Needed: 200,000 a year of the hard core for the small driven wheels of a robot vacuum cleaner, two to a robot. With the middle of the wheel as datum, it is pushed on to a knurled steel axle end of 1.6 mm, which has a conical shoulder from 2 mm across at -2.15 to 1.6 at -1.95 and ends at +2, and it carries a soft tyre 17 mm across and 4.5 wide that is stretched on without glue and must not walk off when the wheel slips and is swung round on the floor. Each wheel bears 1.1 N and may have to pass the full 11 mN m at which the pair slips.

The tyre has only its own grip to hold it, so the hub's outside is crowned: 13 mm across in the middle and 12.4 at the sides. A stretched tyre that is moulded to match is held from both sides by that ridge. The 13 mm also leaves about 2 mm of rubber inside the 17 mm tread.

Polypropylene gives a little as the knurled axle is pressed in and does not crack easily. The bore is 1.56 mm, a press of 0.04, with a lead-in at each end. It runs the full 4.5 mm width, which keeps the wheel square, and the axle's conical shoulder stops in the lead-in.

Between the boss, 4.2 mm across, and the rim stands a web of 1.2 mm, which keeps the section thin enough to mould quickly without sink marks. The mould parts at the crown, where the shape is widest. Both sides are alike, so the hub cannot be fitted the wrong way round.

The model, in build123d:

```python
"""Wheel hub."""

from build123d import *

ADD = Mode.ADD
PRESS = 0.04  # interference of hubs and plugs; every steel shaft that carries torque is knurled as well
LEAD_IN = 0.3
WHEEL_W = 4.5
WHEEL_HUB_D, HUB_CROWN = 13, 0.3
SHAFT_D = 2
SHAFT_STEP = 0.4  # a shaft's seats are this much thinner than its journals, so that each wheel stops on a shoulder
WHEEL_SEAT_D = SHAFT_D - SHAFT_STEP


def turned(profile, mode=ADD):
    """Revolves (radius, height) points about z."""
    with BuildSketch(Plane.XZ) as sketch:
        Polygon(*profile, align=None)
    return revolve(sketch.sketch, Axis.Z, mode=mode)


r, w, seat = WHEEL_HUB_D / 2, WHEEL_W / 2, (WHEEL_SEAT_D - PRESS) / 2
half = [(seat, w - LEAD_IN), (seat + LEAD_IN, w), (2.1, w), (2.2, 0.6), (r - 1.5, 0.6), (r - 1.4, w), (r - HUB_CROWN, w)]
with BuildPart() as hub:
    turned([*half, (r, 0), *[(x, -z) for x, z in reversed(half)]])

result = hub.part
```
